This is the body of an air bearing that carries a measuring machine's bridge on a granite guide. All heights are above the guide.

- A porous carbon disc, 100 mm in diameter and 4 mm thick, is bonded underneath. It must get air evenly through its back.
- A hardened ball seat, 10.95 mm in diameter and 5 mm high, is bonded in at the centre with its top at 13 mm. The pad swivels there on a ball.
- An M5 push-in fitting with an 8 mm hexagon enters from the rim, its axis at 10 mm.
- A 1 mm washer is glued to the back, and the wall above is at 19 mm.

Air is clean, at 5 bar. The pad floats on a film 8 µm thick. The load reaches 1.6 kN through the ball. 400 a year.

The pad has to feed the whole carbon face and stay stiff under a central load of 1.6 kN. I make it a turned disc of steel C45, 100 mm across and 12 mm thick. With carbon and washer it stands 17 mm high under the 19 mm wall.

In aluminium a body of this size is not stiff enough. Pressed at its centre and carried by even air pressure, it dishes by 0.03 x 1600 N x (50 mm)² / 11.2 million Nmm, or about 11 µm from centre to rim. The bonded carbon brings that down to about 9 µm, still more than the 8 µm film, so the middle can touch the guide at full load. Steel's plate stiffness of 32 million Nmm keeps the dishing under 4 µm. The body weighs 0.72 kg for it, against 0.25 kg in aluminium.

Air spreads through grooves milled in the bonded face: a ring and a cross, 2 mm wide and 1.2 mm deep. The ring leaves an 8 mm land to the rim, wide enough for the bond to seal.

The port lies at mid-thickness. A 10 mm spot face, 1 mm deep, gives the fitting's hexagon a flat to seal on. From the port a 1.5 mm hole drops into the ring groove.

The ball seat's bore is 11 mm wide and 8 mm deep. That leaves 2.8 mm of metal above the grooves where they cross under it. The body is nickel-plated against rust, by the chemical process, which also coats the grooves and the air holes.

The part in CadQuery (millimetres):

```python
"""Main pad."""

import cadquery as cq

CARBON_T = 4
PAD_H = 16
PAD_SIZES = {"Main": 100, "Large": 80, "Medium": 60, "Small": 40}  # at 5 bar they bear 2200, 1330, 660 and 270 N
SEAT_D = 11
SEAT_Z = (8, 13)
PORT_Z = 10
PORT_SPOT_D = 10
PORT_SUNK = 1
GROOVE_IN = 9
GROOVE_W = 2
GROOVE_H = 1.2


def pad_body(d):
    """Air enters at a spot face on the rim, drops through a feed hole and spreads in grooves behind the porous face."""
    r, ring = d / 2, d / 2 - GROOVE_IN
    base = cq.Workplane("XY", origin=(0, 0, CARBON_T))
    rim = cq.Workplane("YZ", origin=(r, 0, PORT_Z))

    pad = base.circle(r).extrude(PAD_H - CARBON_T).faces(">Z").edges().chamfer(0.5)
    seat = cq.Workplane("XY", origin=(0, 0, SEAT_Z[0])).circle(SEAT_D / 2).extrude(PAD_H - SEAT_Z[0])
    grooves = (
        base.circle(ring + GROOVE_W / 2)
        .circle(ring - GROOVE_W / 2)
        .extrude(GROOVE_H)
        .union(base.rect(2 * ring, GROOVE_W).extrude(GROOVE_H))
        .union(base.rect(GROOVE_W, 2 * ring).extrude(GROOVE_H))
    )
    feed = base.center(ring, 0).circle(1.5 / 2).extrude(PORT_Z - CARBON_T)
    return (
        pad.cut(seat)
        .cut(grooves)
        .cut(rim.circle(PORT_SPOT_D / 2).extrude(-PORT_SUNK))
        .cut(rim.circle(5 / 2).extrude(-(PORT_SUNK + 6)))
        .cut(rim.circle(4.2 / 2).extrude(-(GROOVE_IN + 2)))
        .cut(feed)
    )


def make_main_pad():
    """Of nickel-plated steel C45: in aluminium it would dish by more than the air film."""
    return pad_body(PAD_SIZES["Main"])


result = make_main_pad()
```
